Design the body of a 230 V walk-behind lawn scarifier; everything else mounts on it. Datum: ground, centre plane, front axle line; x across, y rearward, z up, in mm.

- Cutter: axis y 105, z 75; sweeps 150 diameter, 317 wide.
- Motor: 95 diameter, axis y 21, z 193. Drive screws at (x 192, y -29) and (168, 78); far bearing's screws at x -192, y 36 and 88.
- Front-wheel plates pivot at x ±243.5 outward, y 62, z 80. The 12 mm cross shaft, at y 0, z 100 in mid-setting, swings ±15° at 65 radius.
- Depth lever's 8 mm peg: on the -x side, y -91, z 121 in mid-setting; five stops 7.5° apart, 11 mm of release toward the pivot.
- Rear wheels: 100 diameter, x 199.5 to 220.5, y 258, on 11.5 mm stubs.
- Handle tubes: 19 mm, upright at x ±220, y 128, 21 N m each.
- Flap hinge: y 129, z 273. Its springs' 1.8 mm fixed legs end at x ±189.5, y 119, z 231.
- Bag: hangs by a 7 mm rod at y 144, z 246, and lifts out upward; 50 N.
- Hood: seven 4.2 mm tapping screws, seats at (x, y, z) (±132, 75, 225), (49, 70, 225), (51, -19, 218), (0, -69, 180) and (±210, -43, 180).
- Drive bracket: a 96 mm cup round the motor's axis, from x 156, and a shelf on the deck; together they fill the drive's opening.
- Filter board: 70 x 44, underside at z 148; 3.5 mm screws at (x -114, y 31) and (-56, -1).
- Cord: 7 mm, under a clamp at z 179; 3.5 mm screws at x -220 and -204, y 20.

Wet turf, stones, sun, -10 °C. 60,000 a year.

One piece has to hold the cutter, motor, wheels and handle in line, and insulate the motor from the user. At 60,000 a year that is an injection moulding, in flame-retardant impact PP with 3 mm walls.

The deck is at z 168, so its underside clears the blades by 15 mm. The motor lies in a trough sunk into the deck, with covered drains. The drive goes in through an opening in the deck.

Each handle socket is 63 mm deep to take the 21 N m. Its walls are drafted for the mould, so upright ribs in front and behind keep the tube straight, and a 5 mm hole drains it.

Side slides form the curved slots for the cross shaft and the holes for the rear stubs. The front pivots are 12 mm bosses with gussets. On the lever's side, five notches open toward the pivot, so a peg pushed outward stays in. The rear wheels run inside ears that carry the stubs.

The model, in CadQuery:

```python
"""Chassis."""

import cadquery as cq
from math import asin, cos, degrees, hypot, radians, sin, sqrt, tan

FRONT_R = 100
REAR_R = 50
REAR_Y = 258
PIVOT, PIVOT_D = (62, 80), 12
PLATE_X, PLATE_T, LEVER_RISE = 243.5, 3, 30
DEPTH_STEP, GRIP_PUSH, PEG, PEG_D = 7.5, 11, (153, -41), 8
AXLE_D = 12
STUB_D = 11.5
EAR_IN = 221
EAR_OUT = 236
WALL = 3
DOME, DOME_R, CROWN, SIDE_X, SKIRT_Z, ARCH_Z = (120, 20), 272, 5, 231, 21, 54
DECK_Z, HOOD_Y, TOWER_Y, TOWER_Z = 168, 109, 98, 238
JAMB_X, TOWER_IN, TOWER_OUT, TROUGH_Z = 177, 197.7, 232.7, 140
SEAM = [(245, 130), (245, -56), (186, -67, 60), (101, -86, 12), (68, -125)]
LOUVRES = 8
LOUVRE_AT = (95, -100)
LOUVRE_PITCH = 9.5
POCKET, KERB_Z = [(0, -30), (LOUVRES * LOUVRE_PITCH, -30), (LOUVRES * LOUVRE_PITCH, 60), (0, 28)], 186
BULKHEAD_X, BULKHEAD_Z, EYE_R, WIRE_WAY, DRAINS = 53.5, 218, 24, 88, (18, 88)
HOOD_SCREWS = [(-132, 75, 225), (132, 75, 225), (49, 70, 225), (51, -19, 218), (0, -69, 180), (-210, -43, 180), (210, -43, 180)]
DRIVE_SCREWS, BLOCK_SCREWS, OPENING, CUP_R, CUP_X = [(192, -29), (168, 78)], (36, 88), (-21, 96), 48, 156
BOARD_AT = (-85, 15, 148)
BOARD_HOLES = [(-29, 16), (29, -16)]
CLAMP_AT = (-212, 20, DECK_Z + 11)
CLAMP_SPAN = 16
HINGE = (129, 273)
BAG_RISE = 23
HOOK_DEEP = 13
FLAP_X = 194
FLAP_EYE = 9
COIL_X = 189.5
WIRE = 7
CLOTH = 0.5
BAG_TOP = -22.5
WIRE_R = 12
MOUTH_Y = WIRE / 2 + CLOTH - FLAP_EYE
ROD_IN = WIRE_R - (WIRE_R - WIRE) / sqrt(2)  # the rod that the bag hangs by lies in the bend of the bag's wire frame
ROLLER = (105, 75)
BLADE_PITCH = 35
HOUSING_X = -192
CENTRES = 144.4
DRIVE_TILT = 35.5
MOTOR_X = 176
STATOR_D = 95
TUBE = 19
TUBE_X = 220
KNEE = (128, 279)
SOCKET_Z = 175
SOCKET_SCREW_Z = 205
CORD = 7
SIDES = (-1, 1)
DECK_SCREWS = [DRIVE_SCREWS[1], *((HOUSING_X, y) for y in BLOCK_SCREWS)]


def slope(angle):
    return tan(radians(angle))


def polar(r, angle):
    return r * cos(radians(angle)), r * sin(radians(angle))


def both(half):
    """A symmetric outline from the corners of its +x half."""
    return [*half, *((-p[0], *p[1:]) for p in half[::-1] if p[0])]


def rectangle(x0, x1, y0, y1, r=0):
    return [(x0, y0, r), (x1, y0, r), (x1, y1, r), (x0, y1, r)]


def outline(corners, z=0, grow=0):
    """A closed wire through corners (x, y) or (x, y, radius), moved outward by grow."""
    points = [cq.Vector(c[0], c[1], z) for c in corners]
    way = 1 if sum(a.cross(b).z for a, b in zip(points, points[1:] + points[:1])) > 0 else -1
    bends = []
    for corner, before, p, after in zip(corners, points[-1:] + points[:-1], points, points[1:] + points[:1]):
        a, b = (p - before).normalized(), (after - p).normalized()
        p = p + cq.Vector(a.y + b.y, -a.x - b.x, 0) * (way * grow / (1 + a.dot(b)))
        r = max(corner[2] + grow * way * (1 if a.cross(b).z > 0 else -1), 0.3) if corner[2:] and corner[2] else 0
        reach = r * tan(a.getAngle(b) / 2)
        bends.append((p - a * reach, a, p + b * reach))
    edges = []
    for (start, heading, end), following in zip(bends, bends[1:] + bends[:1]):
        if start != end:
            edges.append(cq.Edge.makeTangentArc(start, heading, end))
        edges.append(cq.Edge.makeLine(end, following[0]))
    return cq.Wire.assembleEdges(edges)


def rounded(low, high):
    """The curved face between two arcs, taken from the lofted sector behind it."""
    sectors = [
        cq.Wire.assembleEdges(
            [
                cq.Edge.makeLine(arc.arcCenter(), arc.startPoint()),
                arc,
                cq.Edge.makeLine(arc.endPoint(), arc.arcCenter()),
            ]
        )
        for arc in (low, high)
    ]
    middle = (low.positionAt(0.5) + high.positionAt(0.5)) * 0.5
    probe = cq.Vertex.makeVertex(*middle.toTuple())
    return min(cq.Solid.makeLoft(sectors, True).Faces(), key=lambda face: face.distance(probe))


def between(low, high):
    """The solid between two outlines of the same corners."""
    faces = [cq.Face.makeFromWires(low), cq.Face.makeFromWires(high)]
    for a, b in zip(low, high):
        if a.geomType() == b.geomType() == "LINE":
            quad = [a.startPoint(), a.endPoint(), b.endPoint(), b.startPoint()]
            faces.append(cq.Face.makeFromWires(cq.Wire.makePolygon(quad, close=True)))
        else:
            faces.append(rounded(a, b))
    return cq.Solid.makeSolid(cq.Shell.makeShell(faces))


def prism(corners, z0, z1, draft=0, grow=0, at=None, plane=cq.Location()):
    """An outline drawn from z0 to z1, narrowing that way by draft; it has its own size at z0, or at the height at."""
    at, way = z0 if at is None else at, 1 if z1 > z0 else -1
    wires = [outline(corners, z, grow - way * (z - at) * slope(draft)) for z in (z0, z1)]
    if draft:
        solid = between(*wires)
    else:
        solid = cq.Solid.extrudeLinear(cq.Face.makeFromWires(wires[0]), cq.Vector(0, 0, z1 - z0))
    return cq.Workplane(obj=solid.moved(plane))


def post(d, z0, z1, draft=0, at=(0, 0), plane=cq.Location()):
    """A round post of diameter d at z0, narrowing toward z1 by draft."""
    profile = [(0, z0), (d / 2, z0), (d / 2 - abs(z1 - z0) * slope(draft), z1), (0, z1)]
    solid = cq.Workplane("XZ").polyline(profile).close().revolve().val()
    return cq.Workplane(obj=solid.moved(plane * cq.Location((at[0], at[1], 0))))


def pilot(screw, mouth, floor, at=(0, 0), plane=cq.Location()):
    """A cored hole for a tapping screw."""
    return post(0.82 * screw, mouth, floor, 0.6, at, plane)


def group(parts):
    """Several parts on one stack."""
    return cq.Workplane().newObject([shape for part in parts for shape in part.vals()])


def pair(part):
    """The part and its image on the other side of the machine."""
    return cq.Workplane().newObject([s for shape in part.vals() for s in (shape, shape.mirror("YZ"))])


FRONT = cq.Location(cq.Plane.named("XZ"))  # x across, y up, z forward
SIDE = cq.Location(cq.Plane.named("YZ"))  # x back, y up, z across
FLAP = cq.Location((0, *HINGE), (1, 0, 0), BAG_RISE)
LOUVRE = cq.Location((*LOUVRE_AT, 0), (0, 0, 1), -10)
LEVER = cq.Plane((-PLATE_X - PLATE_T / 2, *PIVOT), (0, *polar(1, 180 - LEVER_RISE)), (-1, 0, 0))
AXLE_AT = LEVER.toLocalCoords(cq.Vector(0, 0, FRONT_R)).toTuple()[:2]
SPIN = SIDE * cq.Location((*ROLLER, 0))
TILT = cq.Location((0, 0, 0), (0, 0, 1), DRIVE_TILT)
MOTOR = SPIN * TILT * cq.Location((0, CENTRES, MOTOR_X))


def placed(frame, x=0, y=0, z=0):
    return (frame * cq.Location((x, y, z))).toTuple()[0]


ROD = placed(FLAP, 0, MOUTH_Y + ROD_IN, BAG_TOP - ROD_IN)[1:]


def radial(rise):
    """A plane on the dome's axis that looks forward and up."""
    return cq.Location(cq.Plane((0, *DOME), (1, 0, 0), (0, *polar(1, 180 - rise))))


def barrel(w, centre=DOME, r=DOME_R, rim=2):
    """The crowned skin, rolled about an axis across the machine, with a raised rim at each side."""
    top, edge = r - w, r - w - CROWN
    return (
        cq.Workplane(cq.Plane((0, *centre), (1, 0, 0), (0, *polar(1, 168))))
        .moveTo(-184, edge)
        .threePointArc((0, top), (184, edge))
        .lineTo(189, edge + rim)
        .lineTo(245, edge + rim)
        .lineTo(245, 0)
        .lineTo(-245, 0)
        .lineTo(-245, edge + rim)
        .lineTo(-189, edge + rim)
        .close()
        .revolve(112, (0, 0), (1, 0))
    )


def nose(w):
    return barrel(w, (108, 22), 271, rim=-0.3)


def dome(w):
    shoulders = [(-236, 91, 32, 215), (-160, 157, 17, 312), (160, 157, 17, 312), (236, 91, 32, 215)]
    rings = [
        cq.Wire.makeCircle(r - 1.15 * w, cq.Vector(0, 0, 0), cq.Vector(0, 0, 1)).moved(cq.Location((x, y, z)) * SIDE)
        for x, y, z, r in shoulders
    ]
    return (
        barrel(w)
        .intersect(cq.Workplane(obj=cq.Solid.makeLoft(rings, True)))
        .intersect(prism(rectangle(-SIDE_X, SIDE_X, -200, HOOD_Y + 12), 10 - w, 320, 1.2, -w, at=SKIRT_Z))
    )


def panel(half, rise, level, w, floor, bevel=40):
    """The tool for a sunk field with bevelled edges; floor is the body that it leaves."""
    return prism(half, level + 16, level - 22, bevel, w / cos(radians(bevel)), at=level, plane=radial(rise)).cut(floor)


def behind_seam(w, floor=DECK_Z):
    return prism(both(SEAM), 330, floor - max(w, 0), 2, w, at=200)


def jamb_y(z):
    """The face on which the bag's mouth leans and the flap shuts."""
    return HINGE[0] - FLAP_EYE / cos(radians(BAG_RISE)) + (HINGE[1] - z) * slope(BAG_RISE)


def tower(w):
    """Handle socket, jamb and rear wheel ear of the +x side."""
    low, foot, r = 5 - w, TOWER_Y - (TOWER_Z - 5) * slope(1), TUBE / 2 + 0.1
    back = [(foot, 5), (TOWER_Y, TOWER_Z), (144, TOWER_Z, 4), (186, 180, 400), (226, 108, 6), (228, 5)]
    ear = [(190, 5), (190, 118), (229, 118, 4), (246, REAR_R + 29, 6), (REAR_Y + 29, REAR_R + 29, 28), (REAR_Y + 31, 5)]
    jamb = [(foot, 5), (TOWER_Y, TOWER_Z), (jamb_y(TOWER_Z), TOWER_Z), (jamb_y(5), 5)]
    body = cq.Workplane()
    for side, x0, x1, inner, outer, level in (
        (back, TOWER_IN, TOWER_OUT, 0.5, 0.5, TOWER_Z),
        (jamb, JAMB_X, TOWER_IN + 15, 0.5, 0, TOWER_Z),
        (ear, EAR_IN + 0.6, EAR_OUT - 0.8, 0.5, 0.5, 79),
    ):
        front = [
            (x0 + w - (level - low) * slope(inner), low),
            (x1 - w + (level - low) * slope(outer), low),
            (x1 - w - (250 - level) * slope(outer), 250),
            (x0 + w + (250 - level) * slope(inner), 250),
        ]
        profile = [(y, z if z > 5 else 5 - 2 * w, *arc) for y, z, *arc in side]
        body = body.union(prism(profile, 150, 250, grow=-w, plane=SIDE).intersect(prism(front, 0, -320, plane=FRONT)))
    socket = [(-r, -r, r - 0.1), (r + w, -r, 2), (r + w, r, 2), (-r, r, r - 0.1)]
    return body.cut(prism(socket, SOCKET_Z - w, 250, -0.6, 0.85 * w, plane=cq.Location((TUBE_X, KNEE[0], 0))))


def under(lift=0):
    """What lies below the skirt's edge, and below the arch over the lawn at the front."""
    edge = prism([(-200, 45.6), (-123, 35.5), (-40, SKIRT_Z, 100), (REAR_Y + 29, SKIRT_Z, 28), (REAR_Y + 29, REAR_R), (360, REAR_R), (360, -80), (-200, -80)], -320, 320, plane=SIDE)
    arch = prism(both([(170, 0), (170, 33), (158, 37, 15), (138, ARCH_Z, 20)]), 110, 200, plane=FRONT)
    return edge.union(arch).translate((0, 0, lift))


def clearings():
    """Rooms, open below, for the outlet and the rear wheels."""
    outlet = prism([(80, 0), (82, DECK_Z - WALL), (148, DECK_Z - WALL), (168, 95), (172, 0)], -185, 185, plane=SIDE)
    wheel = prism([(200, 0), (204, 90, 30), (250, 112), (320, 112), (320, 0)], 150, 250, plane=SIDE).intersect(
        prism(rectangle(FLAP_X - 3, EAR_IN + 0.5, 190, 330), 0, 120, 0.6)
    )
    return [outlet, pair(wheel)]


def trough(w):
    """The motor and the board lie in it; its end wall reaches up to the cup of the drive bracket."""
    mouth = outline(rectangle(-150, CUP_X + 3.5, -42, 78), DECK_Z + 1 - w, w * 0.75)
    floor = outline(rectangle(-146, CUP_X + 3, -12, 42), TROUGH_Z - w, w * 0.75)
    return cq.Workplane(obj=between(mouth, floor))


def air_pocket(w):
    """Lies behind the louvres and is shut to the lawn. Air passes under the hood's lip and over a kerb, in at -x and out at +x; water runs out again at the front."""
    return prism(POCKET, 250, 150, 1, w, at=DECK_Z, plane=LOUVRE).intersect(
        prism([(80, 157.5 - w), (190, 168.5 - w), (190, 260), (80, 260)], 0, 160, plane=FRONT)
    )


def chassis_body(w):
    cheeks = panel(both([(0, -59, 600), (177, -47, 34), (198, 120)]), 25, 266, w, barrel(w + 6, rim=-0.3), 35)
    bumper = prism(both([(38, -53, 15), (80, 4, 14)]), 244, 276, 64, -2 * w, at=273, plane=radial(30)).intersect(barrel(w - 2))
    band = panel(both([(0, 21, 900), (172, 36, 16), (190, 120)]), 25, 265, w, barrel(w + 9, rim=-0.3), 25)  # band of the louvres
    return (
        dome(w)
        .cut(cheeks)
        .union(bumper)
        .cut(band)
        .cut(behind_seam(w))
        .cut(group([trough(w), pair(air_pocket(w))]))
        .union(pair(tower(w)))
    )


def louvres():
    """The fins across the pocket and the kerb behind it, on the +x side."""
    fins = [
        prism(rectangle(-1, 1, -10, 60), 215, 150, -0.5, plane=LOUVRE * cq.Location((k * LOUVRE_PITCH, 0, 0)))
        for k in range(1, LOUVRES)
    ]
    kerb = prism(POCKET, KERB_Z, DECK_Z - 1, -0.6, 2, plane=LOUVRE).intersect(prism(both(SEAM), DECK_Z - 1, 200, 0.6, -3.8))
    skin, hood = barrel(0, (DOME[0], 60), 245, rim=-0.3), behind_seam(0, 140)
    return [fin.intersect(skin).cut(hood) for fin in fins] + [kerb.cut(air_pocket(0))]


def drains():
    """The hollows of two small sumps, one to each side of the bulkhead, covered from below and open to the front."""
    return [prism(rectangle(x - 4, x + 4, -2.5, 10), TROUGH_Z + 1, TROUGH_Z - 7, 1) for x in DRAINS]


def guard():
    """The ribbed wall ahead of the roller."""
    wall = prism(rectangle(-168, CUP_X + 2, 21.1, 22.9), 58, DECK_Z - 2, -0.55).cut(trough(1))
    rib = prism([(21.5, 60), (15.5, 66), (14.7, 139), (45, 139), (22.5, 96)], -2, 2, plane=SIDE).intersect(
        prism(rectangle(-0.6, 0.6, 0, 60), 58, 140, -0.5)
    )
    return [wall, *(rib.translate((k * BLADE_PITCH, 0, 0)) for k in range(-4, 5))]


def bulkhead(y0, y1, z0, z1):
    """Parts the intake from the motor's room, just ahead of the fan."""
    return prism(rectangle(BULKHEAD_X - 0.6, BULKHEAD_X + 0.6, y0, y1), z0, z1, -0.55)


def lower_bulkhead():
    _, y, z = placed(MOTOR)
    eye = [(y - EYE_R, z - EYE_R, EYE_R - 1), (y + EYE_R, z - EYE_R, EYE_R - 1), (y + EYE_R + 2, 260), (y - EYE_R - 2, 260)]
    notch = [(WIRE_WAY + s * wide, BULKHEAD_Z + up) for s, wide, up in ((-1, 4, -6), (1, 4, -6), (1, 5, 2), (-1, 5, 2))]
    return (
        bulkhead(-95, 106, BULKHEAD_Z, TROUGH_Z - 2)
        .intersect(nose(6.3))
        .cut(group(prism(cut, 40, 70, plane=SIDE) for cut in (eye, notch)))
    )


def drive_opening():
    """The drive is let down through it and swung back; its cup and its shelf then fill it."""
    (front, back), x0, x1 = OPENING, CUP_X + 6.5, MOTOR_X - 0.5
    return [
        prism([(x0, front), (223, front), (223, back), (x1, back), (x1, 63.2), (x0, 63.2)], 125, 180, -0.6, at=DECK_Z),
        post(2 * CUP_R + 0.8, CUP_X, MOTOR_X, at=placed(MOTOR)[1:], plane=SIDE),
    ]


def swept(plane, point, r, reach):
    """The track of a round pin of the depth lever, drawn on a workplane in the lever's frame."""
    radius = hypot(*point)
    way = degrees(asin(point[1] / radius))
    first, last = way - reach, way + reach
    (x0, y0), (u0, v0) = polar(radius, first), polar(r, first - 90)
    (x1, y1), (u1, v1) = polar(radius, last), polar(r, last + 90)
    return (
        plane.moveTo(*polar(radius - r, first))
        .threePointArc(polar(radius - r, way), polar(radius - r, last))
        .threePointArc((x1 + u1, y1 + v1), polar(radius + r, last))
        .threePointArc(polar(radius + r, way), polar(radius + r, first))
        .threePointArc((x0 + u0, y0 + v0), polar(radius - r, first))
        .close()
    )


def gate(r):
    """A curved track with five notches for the grip's peg."""
    plane = cq.Workplane(LEVER).workplane(offset=-10)
    track = swept(plane, (PEG[0] - GRIP_PUSH, PEG[1]), r + 0.5, 2 * DEPTH_STEP).extrude(-8)
    for k in range(-2, 3):
        track = track.union(
            cq.Workplane(LEVER)
            .transformed(rotate=(0, 0, k * DEPTH_STEP), offset=(0, 0, -10))
            .center(PEG[0] - GRIP_PUSH / 2, PEG[1])
            .slot2D(GRIP_PUSH + 2 * r - 0.02, 2 * r - 0.02)
            .extrude(-8)
        )
    return track


def side_holes():
    """Holes that the side slides form, on the +x side."""
    plane = cq.Workplane(LEVER).workplane(offset=-2 * PLATE_X + 20)
    return [
        swept(plane, AXLE_AT, AXLE_D / 2 + 0.8, 2 * DEPTH_STEP + 1).extrude(-30),
        pilot(4.8, 250, 222, PIVOT, SIDE),
        post(STUB_D - 0.1, EAR_IN - 2, 250, -0.6, (REAR_Y, REAR_R), SIDE),
        post(4.6, TUBE_X + 8, 250, at=(KNEE[0], SOCKET_SCREW_Z), plane=SIDE),
        post(3.9, TOWER_IN - 2, 250, at=HINGE, plane=SIDE),
    ]


def spring_slots():
    return pair(prism(rectangle(COIL_X - 1.5, COIL_X + 1.5, 116, 123.1), TOWER_Z - 8, TOWER_Z + 2, -0.6))


def post_cores():
    return [post(5, z - 17, 120, -0.5, (x, y)) for x, y, z in HOOD_SCREWS if z > 190]


def clamp_seat(floor):
    """Two bosses with a saddle between, under a cord clamp whose face is z = 0."""
    seat = prism(rectangle(-1, 1, -CLAMP_SPAN / 2, CLAMP_SPAN / 2), 1 - CORD, floor, -0.5)
    for s in SIDES:
        seat = seat.union(post(7, 0, floor, -0.5, (0, s * CLAMP_SPAN / 2)))
        seat = seat.cut(pilot(3.5, 0, floor + 1, (0, s * CLAMP_SPAN / 2)))
    return seat


(y, z), r = HINGE, WIRE / 2
seat = [(-0.3 - r, 5), (-0.15 - r, -r, r), (2.1 + r, -r, r), (2.3 + r, HOOK_DEEP - r, 2), (14.5, HOOK_DEEP - r, 3)]  # its back is upright, so that no pull lifts the bag out
hook = [(y - 16, TOWER_Z - 2), (y - 9, z + 9, 8), (y + 8.5, z + 9, 8), *((ROD[0] + u, ROD[1] + v, *arc) for u, v, *arc in seat), (ROD[0] + 16.5, 210)]
board = cq.Location(BOARD_AT)

chassis = chassis_body(0)

# bead along the skirt
chassis = chassis.union(dome(-1.4).intersect(under(3)).intersect(prism(rectangle(-250, 250, -200, TOWER_Y), 0, 70)))

# land for the mould's gate, where the plastic enters
chassis = chassis.union(prism(rectangle(-8, 8, -151.4, -149.5), ARCH_Z, ARCH_Z + 2.2, 0.6))

chassis = chassis.union(group(post(8.6, z, 130, -0.5, (x, y)) for x, y, z in HOOD_SCREWS))
chassis = chassis.union(group(post(7, 0, -18, -1, at, board) for at in BOARD_HOLES))

# cradle for the stator
chassis = chassis.union(
    prism([(20, 130), (24, 160), (60, 172), (68, 150)], 132, 134.5, plane=SIDE).cut(
        post(STATOR_D + 1, 100, 160, at=placed(MOTOR)[1:], plane=SIDE)
    )
)

chassis = chassis.union(group([lower_bulkhead(), pair(group(louvres()))]))

# gusset over the bearing block
chassis = chassis.union(
    prism(rectangle(HOUSING_X + 9, HOUSING_X + 10.4, 25, 100), 220, DECK_Z - 1, -0.6).intersect(
        prism([(24, 160), (24, DECK_Z + 1), (101, 218), (101, 160)], -200, -170, plane=SIDE)
    )
)

chassis = chassis.cut(chassis_body(WALL))
chassis = chassis.cut(group([under(), *clearings(), *drive_opening(), *post_cores()]))
chassis = chassis.union(group(guard() + [prism(rectangle(x - 6, x + 6, -2, 12), TROUGH_Z - 1, TROUGH_Z - 9, 1) for x in DRAINS]))
chassis = chassis.union(post(9.6, DECK_Z - 1.5, DECK_Z - 14.5, 1, DRIVE_SCREWS[0]))
chassis = chassis.union(clamp_seat(-12).rotate((0, 0, 0), (0, 0, 1), 90).translate(CLAMP_AT))
chassis = chassis.cut(group([pilot(4.2, z, z - 15, (x, y)) for x, y, z in HOOD_SCREWS] + [pilot(4.8, DECK_Z, DECK_Z - 15, DRIVE_SCREWS[0])]))
chassis = chassis.cut(group(pilot(3.5, 0, -9, at, board) for at in BOARD_HOLES))
chassis = chassis.cut(group([post(5.2, DECK_Z, DECK_Z - WALL, at=at) for at in DECK_SCREWS] + drains()))

# drains the sockets
chassis = chassis.cut(pair(post(5, SOCKET_Z - WALL, SOCKET_Z, at=(TUBE_X, KNEE[0]))))

# keep the tubes upright in their drafted sockets
ribs = [prism(rectangle(TUBE_X - 1, TUBE_X + 1, KNEE[0] + s * (TUBE / 2 + 0.1), KNEE[0] + s * (TUBE / 2 + 1.5)), SOCKET_Z, TOWER_Z - 1) for s in SIDES]
chassis = chassis.union(pair(group(ribs)))

# hinge lugs with hooks for the bag
chassis = chassis.union(
    pair(
        prism(hook, 190, 210, plane=SIDE).intersect(
            prism([(TOWER_IN - 0.3, 203.6), (TOWER_IN + 4, 203.6), (TOWER_IN + 3.3, 290), (TOWER_IN + 0.45, 290)], 0, -200, plane=FRONT)
        )
    )
)

chassis = chassis.cut(spring_slots())
chassis = chassis.union(pair(post(PIVOT_D, PLATE_X + PLATE_T + 0.3, 229, -0.6, PIVOT, SIDE)))
for turn in (45, 135):  # gussets of the pivots
    frame = SIDE * cq.Location((*PIVOT, 0), (0, 0, 1), turn) * FRONT
    chassis = chassis.union(pair(prism(both([(20, 228.5), (6.5, PLATE_X - 0.4)]), -1.1, 1.1, plane=frame)))

chassis = chassis.union(gate(PEG_D / 2 + 2.7).cut(gate(PEG_D / 2 + 0.2)))

# ticks
skin = dome(0.7)
chassis = chassis.cut(
    group(
        prism(
            [(168, 0), (176, -2.2), (176, 2.2)],
            -10,
            -50,
            plane=cq.Location(LEVER) * cq.Location((0, 0, 0), (0, 0, 1), k * DEPTH_STEP - 15),
        ).cut(skin)
        for k in range(-2, 3)
    )
)

chassis = chassis.cut(pair(group(side_holes())))

result = chassis
```
